When no further sensor bar is plugged on, the M12×1 female socket at a bar's top end has to be closed against oil mist and hose-down (IP65), at −10 to 55 °C, by something the customer can take off by hand. Measured down from the socket's rim, the ring-shaped space inside its thread is 8.5 mm deep, surrounds an 8 mm contact insert that ends flush with the rim, and has an 8×1.5 mm O-ring at its bottom that needs 20% squeeze. The socket's barrel is 14 mm in diameter, up to 40 mm is free above the rim, and 10,000 closures are needed a year.

The seal sits at the bottom of the socket, so the end of the threaded shank has to reach it before the head meets the rim. A 1.5 mm ring squeezed 20% is 1.2 mm high, which puts the shank's end 8.5 − 1.2 = 7.3 mm below the rim. The shank is 7.8 mm long, and the head therefore stands 0.5 mm clear. If the head landed first, the ring could stay loose.

The cover is moulded in PA6-GF30, with the M12×1 thread formed in the tool by split jaws. Its bore is 8.6 mm at the mouth and passes over the 8 mm insert with 0.3 mm a side, narrowing to 8.3 mm so that the core releases. It runs 2 mm into the 4 mm head, which avoids a thick lump that would sink.

A 0.5 mm chamfer starts the thread and leaves an end face from 8.6 to 11 mm, over the middle of the ring. The 13 mm head has 18 shallow flutes for the fingers.

The model, in build123d:

```python
"""Cascade cover. Screws into the M12 x 1 socket until its end squeezes the socket's O-ring 20%.

z = 0 is the underside of the head, 0.5 above the socket's rim once seated; the shank points down.
"""

from build123d import *

M12_D = 12
M12_INSERT = 8
COVER_D = 13
COVER_H = 4
COVER_FLUTES = 18
COVER_SHANK = 7.8
UP = (Align.CENTER, Align.CENTER, Align.MIN)
DOWN = (Align.CENTER, Align.CENTER, Align.MAX)

with BuildPart() as cover:
    Cylinder(COVER_D / 2, COVER_H, align=UP)
    fillet(cover.edges().sort_by(Axis.Z)[-1], 1)
    with PolarLocations(COVER_D / 2 + 0.3, COVER_FLUTES):
        Cone(0.5, 0.6, COVER_H, align=UP, mode=Mode.SUBTRACT)
    Cylinder(M12_D / 2, COVER_SHANK, align=DOWN)
    chamfer(cover.edges().sort_by(Axis.Z)[0], 0.5)
    with Locations((0, 0, -COVER_SHANK)):
        Cone(M12_INSERT / 2 + 0.3, M12_INSERT / 2 + 0.15, COVER_SHANK + COVER_H / 2, align=UP, mode=Mode.SUBTRACT)

result = cover.part
```
